At the end of each drone arm, a two-part pod grips the arm tube and carries the motor. You have the lower half, which also houses and cools the motor's speed controller.

Take x outwards from the motor's axis, with heights from the tube's axis, where the halves meet.

- Tube: 30 mm, from x = -80 to -43, with a 3.1 mm rivet hole underneath at x = -72. At full thrust its end presses down with about 230 N.
- Upper half: a chamber 7 mm high over the controller, M3 clearance holes at (-76, ±19.5) and (-68, ±19.5), and M3 threads at (25, ±17). Beside the tube its joint face is cut back by 0.2 mm, so that the screws can clamp.
- Controller: 48 mm round, 9 mm thick, with parts up to 17 mm tall, centred under the motor. On one side its motor socket, 9 to 17 mm above its base, overhangs to 29.6 mm from the motor's axis. Allow 10 W in hover. Its leads come from the tube.
- Lamp holder: a tongue 13.7 mm wide and 6.7 high leaves at the outer end, just below the joint.

The propeller blows down over the pod. Rain that gets in must get out. There are six per aircraft, 900 a year.

Cooling and clamping both call for metal, so the housing itself is the heat sink. It is milled from 6061-T6 in two settings: chamber and tube seat from above, flanks and fins from below.

The controller is bonded to the floor of a 50 mm well, 16 mm deep. Above it the chamber widens to 62 mm, which clears the overhanging socket by 1.4 mm. Below 8.5 mm the outside slopes in at 45° and follows that step, which saves metal.

Seventeen 5 mm slots at 6.5 mm pitch leave 1.5 mm fins in the downwash. They cut in until a 1.2 mm wall remains round the hollows. Shallow slots across the underside leave the same 1.2 mm under the well. The 10 W still needs a temperature test.

Four M3 threads beside the tube draw the halves together on it. A 3.1 mm hole under the tube takes a rivet that stops the pod turning or sliding, and another at x = -30 drains it. A 14 mm window lets the lamp's tongue out.

CAD program (CadQuery, mm):

```python
"""Pod sink."""

import math
import cadquery as cq

M3_CLEAR = 3.4
RIVET_HOLE = 3.1
TUBE_D = 30
POD_R, POD_MOUTH, POD_TUBE_END, SEAT_CORNER, NECK_W, NECK_BLEND = 35, -80, -43, 4, 45, 20
NECK_END = -37
SINK_H = 20
SINK_WAIST = 8.5
SINK_FLOOR = 17.2
FIN_SLOT, FIN_PITCH, FIN_FIRST, FIN_SLOTS, FIN_WALL = 5, 6.5, -75.5, 17, 1.2  # the slots go in until this wall is left
SINK_NOTCHES = slice(2, 15)
KEEL_SLOTS, KEEL_DEPTH = 6, 13  # under the tube they take a second step inward
CHAMBER_R, CHAMBER_H, WELL_R, WELL_H, DUCT_W, WINDOW_W, BOSS_R = 31, 7, 25, 16, 20, 14, 5
CHAMBER_END = -45
CHAMBER_NECK = 29
WELL_NECK = 25
CLAMP_SCREWS = [(x, y) for x in (-76, -68) for y in (-19.5, 19.5)]
NOSE_SCREWS = [(25, -17), (25, 17)]
POD_RIVET, POD_DRAIN, SPOT_D = -72, -30, 7
POCKET_CORNER = 3.2


def pod_outline(z=0, past=0):
    half = NECK_W / 2
    blend_y = half + NECK_BLEND
    blend_x = -math.sqrt((POD_R + NECK_BLEND) ** 2 - blend_y ** 2)
    share = POD_R / (POD_R + NECK_BLEND)
    x, y = blend_x * share, blend_y * share  # where the blend meets the round
    return (
        cq.Workplane("XY", origin=(0, 0, z))
        .moveTo(POD_MOUTH - past, -half)
        .lineTo(blend_x, -half)
        .tangentArcPoint((x, -y), relative=False)
        .threePointArc((POD_R, 0), (x, y))
        .tangentArcPoint((blend_x, half), relative=False)
        .lineTo(POD_MOUTH - past, half)
        .close()
    )


FIN_X = [FIN_FIRST + FIN_PITCH * k for k in range(FIN_SLOTS)]


def fin_ends(places, hollow_r, depth=0):
    """The centres of the slots' round ends, a wall away from the round hollow and from the tube's seat at that depth."""
    keep = FIN_WALL + FIN_SLOT / 2
    neck = math.sqrt((TUBE_D / 2 + FIN_WALL) ** 2 - depth ** 2) + FIN_SLOT / 2
    return [(x, math.sqrt(max((hollow_r + keep) ** 2 - x ** 2, neck ** 2 * (x < 0)))) for x in places]


SIDE_SLOTS = fin_ends(FIN_X[SINK_NOTCHES], CHAMBER_R)
FLANK_SLOTS = {depth: fin_ends(FIN_X[:count], WELL_R, depth) for depth, count in ((SINK_WAIST, FIN_SLOTS), (KEEL_DEPTH, KEEL_SLOTS))}


def fin_slots(ends, z):
    """Slots that run in from both sides."""
    return (
        cq.Workplane("XY", origin=(0, 0, z))
        .pushPoints([(x, side * (y + POD_R / 2)) for x, y in ends for side in (-1, 1)])
        .slot2D(POD_R + FIN_SLOT, FIN_SLOT, 90)
        .extrude(-SINK_H)
    )


def neck_pocket(end, width, corner, depth):
    """A pocket with round corners, from the middle of the pod to its end in the neck."""
    return (
        cq.Workplane("XY", origin=(end, 0, -depth))
        .box(-end, width, depth, centered=(False, True, False))
        .edges("|Z")
        .fillet(corner)
    )


def pod_chamber():
    bosses = cq.Workplane("XY").pushPoints(NOSE_SCREWS).circle(BOSS_R).extrude(-CHAMBER_H)
    window = cq.Workplane("XY", origin=(0, 0, -CHAMBER_H)).box(
        POD_R + 5, WINDOW_W, CHAMBER_H, centered=(False, True, False)
    )
    return (
        cq.Workplane("XY")
        .circle(CHAMBER_R)
        .extrude(-CHAMBER_H)
        .cut(bosses)
        .edges("|Z")
        .filter(lambda e: abs(e.Center().y) > 1)
        .fillet(POCKET_CORNER)
        .union(neck_pocket(CHAMBER_END, CHAMBER_NECK, POCKET_CORNER, CHAMBER_H))
        .union(window)
    )


def pod_well():
    return (
        cq.Workplane("XY")
        .circle(WELL_R)
        .extrude(-WELL_H)
        .union(neck_pocket(POD_TUBE_END, DUCT_W, 5.5, WELL_H))
        .union(neck_pocket(NECK_END, WELL_NECK, 5.5, WELL_H))
    )


def tube_seat():
    return (
        cq.Workplane("YZ", origin=(POD_MOUTH, 0, 0))
        .circle(TUBE_D / 2)
        .extrude(POD_TUBE_END + SEAT_CORNER - POD_MOUTH)
        .faces(">X")
        .edges()
        .fillet(SEAT_CORNER)
    )


def drills(places, diameter, z=0):
    return cq.Workplane("XY", origin=(0, 0, z)).pushPoints(places).circle(diameter / 2).extrude(-SINK_H)


sink = pod_outline(0, 20).extrude(-SINK_WAIST)
sink = sink.union(pod_outline(-SINK_WAIST, 20).extrude(SINK_WAIST - SINK_H, taper=45))
sink = sink.cut(
    cq.Workplane("XY", origin=(POD_MOUTH - 50, 0, 0)).box(50, 2 * POD_R, 3 * SINK_H, centered=(False, True, True))
)

sink = sink.cut(fin_slots(SIDE_SLOTS, 0))
for depth, ends in FLANK_SLOTS.items():
    sink = sink.cut(fin_slots(ends, -depth))
sink = sink.cut(
    cq.Workplane("XY", origin=(0, 0, -SINK_FLOOR))
    .pushPoints([(x, 0) for x in FIN_X])
    .rect(FIN_SLOT, 2 * POD_R)
    .extrude(-5)
)

sink = sink.cut(pod_chamber()).cut(pod_well()).cut(tube_seat())

sink = (
    sink.cut(drills(CLAMP_SCREWS, 3))
    .cut(drills(NOSE_SCREWS, M3_CLEAR))
    .cut(drills([(POD_RIVET, 0), (POD_DRAIN, 0)], RIVET_HOLE))
    .cut(drills(NOSE_SCREWS, SPOT_D, -SINK_WAIST))
    .cut(drills([(POD_RIVET, 0)], SPOT_D, -SINK_FLOOR))
)

result = sink
```
